This pin locks the hand lever of a plate lifting clamp against knocks. It slides inside a hollow bolt.

- Datum: the step in the bolt's bore, z toward the lever, mm.
- Bore below the step: 6.8. Guide hole above it: 5.2 diameter, 6 long.
- Lever's underside: z = 6.97. The pin must enter its 8.5 hole by 5, and leave it fully when pushed back by 5.5.
- While the lever shuts, a sloping groove rides over the pin's tip and pushes it in.
- Spring behind: 6 outside, 46.5 long with the pin out, seated at z = -61.5; 5.4 to 7.3 N.
- Side load: 212 N from the lever, when 100 N pulls on its tip.
- Dust and rain, oiled; 1,500 a year.

Reaching 5 mm into the lever takes a nose 12 mm long from the step. It is 5.0 in diameter, with 0.2 of play in its guide, and ends in a full ball so that the groove can push it in from the side. Pushed back by 5.5, the tip lies 0.5 below the lever.

The body behind is 6.5 across and makes the shoulder that stops on the step, so the pin can't fly out when the lever is away. Its length of 15 fills the bore down to the spring and keeps the pin from tilting.

The side load acts at most about 3.5 mm from the guide: 212 N × 3.5 mm / 12.3 mm³ = 60 MPa. Strength is no issue, but the tip rubs at every locking. I turn it from 42CrMo4 and harden it to 45 HRC. Blackening adds next to nothing to the fit and holds some oil.

CAD program (CadQuery, mm):

```python
"""Plunger. Its shoulder is at z = 0."""

import cadquery as cq

PLATE_T = 9.53
GAP = 34
OUTER = GAP / 2 + PLATE_T
LEVER_LEVEL = 33
CATCH = 5
LATCH_HEAD = 5.5
LATCH_BORE = 6.8
NOSE_HOLE = 5.2
NOSE_GUIDE = 6
NOSE_D, PLUNGER_D, PLUNGER_L = NOSE_HOLE - 0.2, LATCH_BORE - 0.3, 15
PLUNGER_LEVEL = OUTER + LATCH_HEAD - NOSE_GUIDE
NOSE_L = LEVER_LEVEL + CATCH - PLUNGER_LEVEL

plunger = (
    cq.Workplane("XY")
    .circle(PLUNGER_D / 2)
    .extrude(-PLUNGER_L)
    .union(cq.Workplane("XY").circle(NOSE_D / 2).extrude(NOSE_L - NOSE_D / 2))
    .union(cq.Workplane("XY", origin=(0, 0, NOSE_L - NOSE_D / 2)).sphere(NOSE_D / 2))
)

result = plunger
```
